This piece closes the upper rear right corner of a measuring machine's base, where the rear skirt, the side cover and the level top meet.

Measure from the base's rear right corner: a to the left, b to the front, z from the floor, in mm.
- Below, along the rear: a mild steel waist rail, top at z 600, whose end section stops at a 590. The piece is part of that welded frame.
- Below, along the side: the side frame's rail, top at z 600 too, mitred to the rear one at the corner. It is a weldment of its own, and the two frames are screwed together after painting.
- Left neighbour: the rear apron, from a 591 on, leaning from b 6 at the rail to b 25 at its top, z 850.
- Front neighbour: the side cover, from b 105.5 on, leaning from a 5 at the rail to a 15 at z 850.
- Inside, up to z 850: the fixed cover over the guideway ends at b 110.
- Inside, from z 851 up: the belt's cover, between a 467 and 587, ends at b 106.
- No machine load. In sight. 20 a year.

Three faces meet here, and all of them can come from one blank: a rear face with the top and the side folded from its edges. I use 2 mm DC01 steel, because the piece is welded to a mild steel rail. It is laser-cut and bent on the brake.

The rear face leans from 6 to 25 mm and the side from 5 to 15 mm, so both run on in line with their neighbours. Top and side reach forward to b 105. That leaves 0.5 mm to the side cover, 1 mm to the belt's cover and 5 mm to the guideway's cover.

Two bends can't run into the same corner without tearing the sheet. So the top starts 3 mm in from the corner, and the side stops about 5 mm below it. The rear face's lower edge stands 0.2 mm over the rail as a root gap for the weld.

The side isn't welded, because the rail under it belongs to the side frame. The weld's root gap of 0.2 mm would be too little there, between two painted frames that are set to each other. Over half of the bend between rear face and side stands over that rail as well. So the lower edge of the side and of this bend is cut 1 mm higher than the rear face's, at z 601.2.

The model, in OpenSCAD:

```openscad
// Rear right cap. The origin is on the floor at the base's front left corner, x to the right, y to the rear: a = 2650 - x, b = 3700 - y.

$fn = 96;
eps = 0.01;

BASE_W = 2650;
BASE_L = 3700;
SKIN = 2;
ROOT_GAP = 0.2;
SIDE_LIFT = 1; // from the rear face's lower edge to the side's, which isn't welded and clears the side frame's rail
RAIL_TOP = 600;
END_RAIL_X = 2060;
SKIRT_TOP = 850;
SIDE_LEAN = 15; // how far the upper skirt's top stands back
END_LEAN = 25;
CAP_DEPTH = 105;
bend_radius = 1.25 * SKIN;
outer_radius = bend_radius + SKIN;

// The corner between the rear and the side, before its bend
low = [BASE_W - 5, BASE_L - 6, RAIL_TOP + ROOT_GAP];
high = [BASE_W - SIDE_LEAN, BASE_L - END_LEAN, SKIRT_TOP];
inner = END_RAIL_X;
front = BASE_L - CAP_DEPTH;
rise = high - low;
edge = rise / norm(rise);
foot = SIDE_LIFT / rise.z; // the side and its bend start here, as a share of the corner's length
short = 0.98;

// Slopes of the rear and the side
rear_l = norm([0, rise.y, rise.z]);
side_l = norm([rise.x, 0, rise.z]);
rear_up = [0, rise.y, rise.z] / rear_l;
side_up = [rise.x, 0, rise.z] / side_l;
rear_in = cross([1, 0, 0], rear_up);

// Bends, and how far the flats stay back from their edges
top_turn = acos(-rise.y / rear_l);
side_turn = acos(rise.x * rise.y / (rear_l * side_l));
top_setback = outer_radius * tan(top_turn / 2);
side_setback = outer_radius * tan(side_turn / 2);

// Where the flats end at the side's bend
function rear_end(s) = low.x + (rise.x * s - side_setback * norm(rise)) / rear_l;
function side_start(s) = (-rise.y * s + side_setback * norm(rise)) / side_l;
function bend_end(share) = share * norm(rise) - rise.y * side_setback / side_l;

module place(at, x, y) {
    z = cross(x, y);
    multmatrix([
        [x.x, y.x, z.x, at.x],
        [x.y, y.y, z.y, at.y],
        [x.z, y.z, z.z, at.z],
        [0, 0, 0, 1]
    ])
        children();
}

// A bend along z: its first flat lies along x, with its inside towards y
module bend(turn, length) {
    setback = outer_radius * tan(turn / 2);
    centre = [setback, outer_radius];
    steps = ceil($fn / 4);
    last = 270 - turn;
    lap = eps * [sin(last), -cos(last)];
    function on_arc(r, a) = centre + r * [cos(a), sin(a)];

    linear_extrude(length)
        polygon(concat(
            [[setback + eps, 0]],
            [for (i = [0:steps]) on_arc(outer_radius, 270 - turn * i / steps)],
            [on_arc(outer_radius, last) + lap, on_arc(bend_radius, last) + lap],
            [for (i = [steps:-1:0]) on_arc(bend_radius, 270 - turn * i / steps)],
            [[setback + eps, SKIN]]
        ));
}

module rear_face() {
    top = rear_l - top_setback;
    place([0, low.y, low.z], [1, 0, 0], rear_up)
        linear_extrude(SKIN)
            polygon([[inner, 0], [rear_end(0), 0], [rear_end(top), top], [inner, top]]);
}

module top_face() {
    translate([inner, front, SKIRT_TOP - SKIN])
        cube([high.x - 3 - inner, high.y - top_setback - front, SKIN]);
}

module side_face() {
    bottom = foot * side_l;
    top = short * side_l;
    depth = low.y - front;
    place(low, [0, -1, 0], side_up)
        linear_extrude(SKIN)
            polygon([[side_start(bottom), bottom], [depth, bottom], [depth, top], [side_start(top), top]]);
}

module top_bend() {
    end = rear_end(rear_l - top_setback);
    place([end, high.y, high.z], -rear_up, rear_in)
        bend(top_turn, end - inner);
}

module side_bend() {
    place(low + edge * bend_end(foot), cross(rear_in, edge), rear_in)
        bend(side_turn, bend_end(short) - bend_end(foot));
}

union() {
    rear_face();
    top_face();
    side_face();
    top_bend();
    side_bend();
}
```
